Please design one fin of a stack that cools a 20 W chip. Three go in each card: 600,000 a year.

The fin stands on a nickel-plated copper plate, 59.9 mm long in the direction of the air, and is soldered to it. Air at 3 m/s blows along the stack. Mass counts: the whole card has a 200 g limit.

Fins repeat every 3.05 mm and are 6.4 mm tall. They must hold together as a stack before soldering, without extra parts. Measured from the fin's front end, the joints are at 7.7, 30.0 and 54.2 mm:

- The next fin's wall is 0.3 mm thick. Its top edge has a notch at each joint, 0.7 mm deep, 3.4 mm wide at the wall and narrowing to 1.9 mm at 2.1 mm behind the wall's face.
- The fin before brings matching tongues, which need the same notches here.

Each fin is dropped onto its neighbour from above.

Aluminium 1050 strip, 0.3 mm thick, is enough for a wall this short. At 40 W/m²K a 6.4 mm fin works at about 98 % of a perfect one, so copper would add mass and gain almost nothing. Nickel plating lets it take solder.

The fin is stamped and folded into a channel 59.2 mm long. The lower flange gives a broad solder face, and the upper one closes the air passage so that air can't escape upwards. Both flanges reach 3.0 mm, 0.05 mm short of the next wall, so the flanges never upset the pitch.

At each joint the top flange carries a tongue that drops into the next fin's notch. A small barb, 0.8 mm wide, is cut from the tongue and turned down. It hooks 0.25 mm deep behind the next fin's wall, with 0.02 mm of play, so the stack can't spread. This fin's own notches take the tongues of the one before.

The model, in OpenSCAD:

```openscad
// Long fin.

$fn = 96;

FIN_T = 0.3;
BLOCK_PITCH = 3.05;
BLOCK_H = 6.4;
BLOCK_LOCKS = [101.7, 124, 148.2];
BLOCK_X = 94;
BLOCK_END = 153.2;
LOCK_W = 3.4;
LOCK_TIP = 1.9;
LOCK_LAND = 0.95;
LOCK_DROP = 0.7;
BARB = [0.8, 0.8];

start = BLOCK_X;
end = BLOCK_END;
height = BLOCK_H;
pitch = BLOCK_PITCH;

t = FIN_T;
length = end - start;
reach = pitch - 0.05;
locks = [for (x = BLOCK_LOCKS) if (start < x && x < end) x - start];

corner_r = 0.8;
eps = 0.01;

// A symmetric run of points from its right half.
function mirrored(half) = concat(
    [for (i = [len(half) - 1 : -1 : 0]) [-half[i][0], half[i][1]]],
    half
);

notch = mirrored([
    [LOCK_TIP / 2, LOCK_LAND - pitch],
    [LOCK_W / 2, -2 * t - 0.1],
    [LOCK_W / 2, eps]
]);

tongue = mirrored([
    [LOCK_TIP / 2 - 0.1, LOCK_LAND - pitch + 0.02],
    [LOCK_W / 2 - 0.15, -2 * t],
    [LOCK_W / 2 - 0.15, 0.1]
]);

// A rectangle left of the y axis, its two right corners rounded.
module section(depth, h, r) {
    hull() {
        translate([-depth, 0]) square([depth - r, h]);
        for (v = [r, h - r])
            translate([-r, v]) circle(r);
    }
}

// The fin seen from above, with the free corners of its flanges rounded.
module outline() {
    hull() {
        translate([0, corner_r - reach])
            square([length, reach - corner_r + eps]);
        for (x = [corner_r, length - corner_r])
            translate([x, corner_r - reach]) circle(corner_r);
    }
}

module channel() {
    intersection() {
        translate([-eps, 0, 0])
            rotate([90, 0, 90])
                linear_extrude(length + 2 * eps)
                    difference() {
                        section(reach + eps, height, 2 * t);
                        // inside
                        translate([-t, t])
                            section(reach - t + 2 * eps, height - 2 * t, t);
                    }
        translate([0, 0, -eps])
            linear_extrude(height + 2 * eps) outline();
    }
}

// The lance in a tongue that hooks behind the next fin's web.
module barb() {
    w = BARB[0];
    length = BARB[1];
    root = -1.5 * t - 0.02;

    difference() {
        children();
        // opening
        translate([0, root - length / 2, 0])
            cube([w, length, t + 2 * eps], center = true);
    }
    // tab
    translate([0, root, 0])
        rotate([90, 0, 90])
            linear_extrude(w, center = true)
                polygon(concat(
                    [[-t / 2, -length]],
                    [for (a = [180 : -7.5 : 90]) t / 2 * [cos(a), sin(a)]],
                    [[t / 2, t / 2], [t / 2, -length]]
                ));
}

union() {
    difference() {
        channel();
        // notches
        for (x = locks)
            translate([x, 0, height - LOCK_DROP])
                linear_extrude(LOCK_DROP + eps) polygon(notch);
    }
    // tongues
    for (x = locks)
        translate([x, -pitch, height - t / 2])
            barb()
                linear_extrude(t, center = true) polygon(tongue);
}
```
